The gripper of a rover's arm turns endlessly on this part, and its two 3 mm leads must pass through.

Datum: front face of the bearing housing, z forward.

- Two bearings 6804 (20 mm bore, 7 wide), at z −37 to −30 and −7 to 0. A 1.2 mm circlip behind the rear one keeps the part in.
- A plate with a 27 mm hole covers z 0 to 3.
- Drive: an 18-tooth pinion, module 1, 42 mm off axis, at z 5 to 13, under a guard that ends at z 16.
- The gripper's bar bolts on at z 38, with four M4 screws at (±8, ±8) and an 8 mm centring hole.
- A slip ring's rotor, 7.8 mm in diameter, enters from behind.
- A 4 x 2 mm magnet at z −18.5 faces a switch in the housing.
- Load: 8.5 N m bending at the front bearing, 8 N m torque.
- Two a year.

Gear, shaft and flange in one piece need no joint between them, and nothing can slip under torque. The pinion and centre distance call for 2 x 42 − 18 = 66 teeth. They are hobbed on a collar 8 mm wide; 7075 is hard-anodised for wear.

The shaft is 19.97 mm in diameter, so the bearings slide on without pressing through their balls. Retaining compound then bonds their inner rings to the shaft, or they would creep and wear it as the gripper turns under load. A 23.5 mm shoulder stops the front one, and a groove at the tail takes the circlip.

An 8 mm bore runs in from behind for the rotor and leads. They leave by an 8 mm side hole at z 24, beyond the guard. The neck there is 32 mm in diameter, which gives metal round four M4 threads 10 mm deep. A 3 mm spigot centres the bar.

At the front bearing 8.5 N m / 762 mm³ is 11 MPa, so the bore costs no strength that matters. The magnet has a pocket in the shaft's side.

The part in build123d (millimetres):

```python
"""Roll spindle. Here z counts from the wrist's pitch axis: the housing's front face, the brief's datum, lies at z = 146."""

from math import acos, cos, radians, sin, tan
from build123d import *

X, Y, Z = Vector(1, 0, 0), Vector(0, 1, 0), Vector(0, 0, 1)
SIDES = (1, -1)  # left, right
PITCH = {3: 0.5, 4: 0.7, 5: 0.8, 6: 1, 8: 1.25, 10: 1.5, 12: 1.75}
LEAD_IN = 0.5
SHAFT_PLAY = 0.03  # f7 where a shaft runs, slides or is bonded; no inner ring is pressed, so no press force goes through the balls
BACKLASH = 0.1
MAGNET_D = 4
MAGNET_T = 2
ROLL_FROM = 102
ROLL_TO = 146
ROLL_RECESS = 7
ROLL_MODULE = 1
ROLL_TEETH = 66
ROLL_GEAR_Z = 151
ROLL_GEAR_T = 8
SPINDLE_TAIL_Z, SPINDLE_BORE, WIRE_HOLE_Z = 105, 8, 170
ROLL_HOME_Z = 127.5
PALM_Z = 184
PALM_SCREW = 8


def on(point, z=Z, x=None):
    """A place with its z, and its x if that matters, along the given ways."""
    z = Vector(z).normalized()
    return Location(Plane(Vector(point), x_dir=x or (Y if abs(z.X) > 0.9 else X - z * z.X), z_dir=z))


def rounded(corners):
    """A face through corners (x, y) or (x, y, radius)."""
    points, ends = [Vector(*c[:2]) for c in corners], []
    for k, (here, corner) in enumerate(zip(points, corners)):
        a, b = (points[k - 1] - here).normalized(), (points[(k + 1) % len(points)] - here).normalized()
        r, half = corner[2] if len(corner) > 2 else 0, acos(max(-1, min(1, a.dot(b)))) / 2
        ends.append([here + a * (r / tan(half)), here + (a + b).normalized() * (r / sin(half) - r), here + b * (r / tan(half))] if r else [here])
    return traced(ends)


def traced(ends):
    edges = []
    for here, after in zip(ends, ends[1:] + ends[:1]):
        edges += [Edge.make_three_point_arc(*here)] if len(here) == 3 else []
        edges += [Edge.make_line(here[-1], after[0])] if (here[-1] - after[0]).length > 1e-6 else []
    face = Face(Wire(edges))
    return face if face.normal_at().Z > 0 else -face


def contour(steps, start=0, inside=False):
    """Points (radius, z) along turned steps (diameter, length), with a lead-in on each open edge."""
    points, z, out = [], start, -1 if inside else 1
    for k, (d, length) in enumerate(steps):
        rises = [out * (d - steps[j][0]) / 2 if 0 <= j < len(steps) else 9 for j in (k - 1, k + 1)]
        first, last = [LEAD_IN if rise > 1.6 and length > 2.4 else 0 for rise in rises]
        points += [(d / 2 - out * first, z)] * bool(first) + [(d / 2, z + first), (d / 2, z + length - last)] + [(d / 2 - out * last, z + length)] * bool(last)
        z += length
    return points


def turned(outside, bore=None, start=0):
    """The half section of a turned piece, in the XZ plane."""
    outer = contour(outside, start)
    inner = contour(bore, start, True) if bore else [(0, outer[0][1]), (0, outer[-1][1])]
    return Plane.XZ * rounded(outer + inner[::-1])


def toothed(module, teeth):
    """The outline of a 20 degree spur gear with a tooth on +x."""
    pitch_r, angle = module * teeth / 2, radians(20)
    base_r, tip_r, root_r = pitch_r * cos(angle), pitch_r + module, pitch_r - 1.25 * module
    half = lambda r: radians(90 / teeth) - BACKLASH / 2 / pitch_r + tan(angle) - angle - tan(acos(min(1, base_r / r))) + acos(min(1, base_r / r))
    foot = root_r + 0.3 * module
    flank = [(root_r, half(foot) + 0.25 * module / root_r)] + [(r, half(r)) for r in (foot, pitch_r - module / 2, pitch_r, tip_r)]
    polar = lambda r, a: Vector(r * cos(a), r * sin(a))
    ends = []
    for k in range(teeth):
        rising, falling = ([polar(r, radians(360 * k / teeth) + s * a) for r, a in flank] for s in (-1, 1))
        ends += [rising[:1], rising[1:2], rising[2:], falling[:1:-1], falling[1:2], falling[:1]]
    return traced(ends)


def hole(at, along, d, depth, **more):
    return {"at": Vector(at), "along": Vector(along), "d": d, "depth": depth, "through": True, **more}


def tapped(at, along, size, depth, through=False, pitch=None):
    return hole(at, along, size, depth, tap=size, pitch=pitch or PITCH[size], through=through)


def magnet_seat(at, along, depth=MAGNET_T):
    return hole(at, along, MAGNET_D + 0.1, depth, through=False)


def drill(holes):
    """Cuts the holes in the piece that is being built. Under a blind thread the drill goes three pitches on."""
    for h in holes:
        r, depth = h["d"] / 2, h["depth"]
        mouth = [(h["countersink"] / 2, 0), (r, h["countersink"] / 2 - r)] if "countersink" in h else [(r, 0)]
        core, under = (r - h["pitch"] / 2, depth + 3 * h["pitch"]) if "tap" in h else (r, depth)
        floor = [(0, depth)] if h["through"] else [(core, depth), (core, under)] * ("tap" in h) + [(0, under + 0.6 * core)]
        place = on(h["at"], h["along"])
        revolve(place * (Plane.XZ * rounded([(0, 0), *mouth, (r, depth), *floor])), Axis(h["at"], h["along"]), mode=Mode.SUBTRACT)


def spun(outside, bore=None, start=0, holes=()):
    """A turned piece about z."""
    with BuildPart() as piece:
        revolve(turned(outside, bore, start), Axis.Z)
        drill(holes)
    return piece.part


PALM_SCREWS = [(s * PALM_SCREW, t * PALM_SCREW) for s in SIDES for t in SIDES]
CIRCLIP_Z = ROLL_FROM + ROLL_RECESS - 1.3
ROLL_SPINDLE = dict(outside=[(20 - SHAFT_PLAY, CIRCLIP_Z - SPINDLE_TAIL_Z), (19, 1.3), (20 - SHAFT_PLAY, ROLL_TO - CIRCLIP_Z - 1.3), (23.5, ROLL_GEAR_Z - ROLL_TO),
                             (ROLL_MODULE * (ROLL_TEETH + 2), ROLL_GEAR_T), (32, PALM_Z - ROLL_GEAR_Z - ROLL_GEAR_T), (7.97, 3)], start=SPINDLE_TAIL_Z,
                    holes=[hole((0, 0, SPINDLE_TAIL_Z), Z, SPINDLE_BORE, WIRE_HOLE_Z + 5 - SPINDLE_TAIL_Z, through=False), hole((16, 0, WIRE_HOLE_Z), -X, 8, 16), *[tapped((x, y, PALM_Z), -Z, 4, 10) for x, y in PALM_SCREWS],
                           magnet_seat((0, -10, ROLL_HOME_Z), Y, MAGNET_T + 0.5)])
blank = ROLL_SPINDLE
module = ROLL_MODULE
teeth = ROLL_TEETH
start = ROLL_GEAR_Z
width = ROLL_GEAR_T

with BuildPart() as wheel:
    add(spun(**blank))
    with BuildSketch(Plane.XY.offset(start)):
        Circle(module * (teeth + 4) / 2)
        add(toothed(module, teeth), mode=Mode.SUBTRACT)
    extrude(amount=width, mode=Mode.SUBTRACT)

result = wheel.part
```
